This part joins a grinder's removable handlebar to its two handle arms.

- Arms: steel box tubes 50 mm high and 30 mm wide, centres 150 mm apart, welded square to the saddle's back.
- Handlebar: 35 mm round tube lying across, its axis 36 mm from the arms' ends.
- Control desk: a sheet-steel trough between the arms. Its open end butts on the saddle's back and reaches 46 mm below the arms' axis.
- Two caps press the bar in. Each is 86 mm wide, 96 mm high and centred 45 mm from the middle, with four M8 screws on a 44 × 70 mm pattern. The screws reach 10 mm into the saddle, tightened to 30 N m.
- Leave 2 mm between caps and saddle, so that they grip.
- The bar must not turn under 386 N m, from two people pressing on the grips.
- 300 per year; dust and water.

Friction has to hold the bar. At 30 N m an M8 screw pulls with about 19 kN, so eight give 150 kN. With a friction of 0.15 on a 35 mm bar that holds about 790 N m, twice the 386 N m needed.

The saddle is a block of S355, 180 × 96 × 35 mm, sawn from flat bar. Steel welds to the arms and carries the screws on 10 mm of thread. The 180 mm width reaches just to the arms' outer faces.

The groove has the bar's own 35 mm diameter, but its axis lies 1 mm above the face. It is thus shallower than a half circle, and with caps cut the same way the 2 mm gap appears. Below the groove 18.5 mm of steel remain.

The eight holes are tapped right through. They pass 6 mm above and below the arms' ends, so they stay open and clear of the tubes. The two lower inner ones open into the control desk. All eight screws go in with medium-strength thread locker, which also keeps water from creeping through the threads there. Groove and threads are milled in one set-up.

CAD program (CadQuery, mm):

```python
"""Clamp saddle. z = 0 is its back, on the arms' ends; z points to the handlebar, and y is up."""

import cadquery as cq

CLAMP_W, CLAMP_H, CLAMP_T = 180, 96, 35
BLOCK_X = 45
BLOCK_GAP = 2
BLOCK_SCREWS = (44, 70)
BAR_D = 35
SIDES = (-1, 1)


def grid_of(sizes, about=(0, 0)):
    return [(about[0] + i * sizes[0] / 2, about[1] + j * sizes[1] / 2) for i in SIDES for j in SIDES]


CLAMP_SCREWS = [p for side in SIDES for p in grid_of(BLOCK_SCREWS, (side * BLOCK_X, 0))]

bar = (
    cq.Workplane("YZ", origin=(0, 0, CLAMP_T + BLOCK_GAP / 2))
    .circle(BAR_D / 2)
    .extrude(CLAMP_W / 2, both=True)
)

saddle = (
    cq.Workplane("XY")
    .box(CLAMP_W, CLAMP_H, CLAMP_T, centered=(True, True, False))
    .cut(bar)
    .faces("<Z")
    .workplane(origin=(0, 0, 0))
    .pushPoints(CLAMP_SCREWS)
    .hole(2 * 4)
)

result = saddle
```
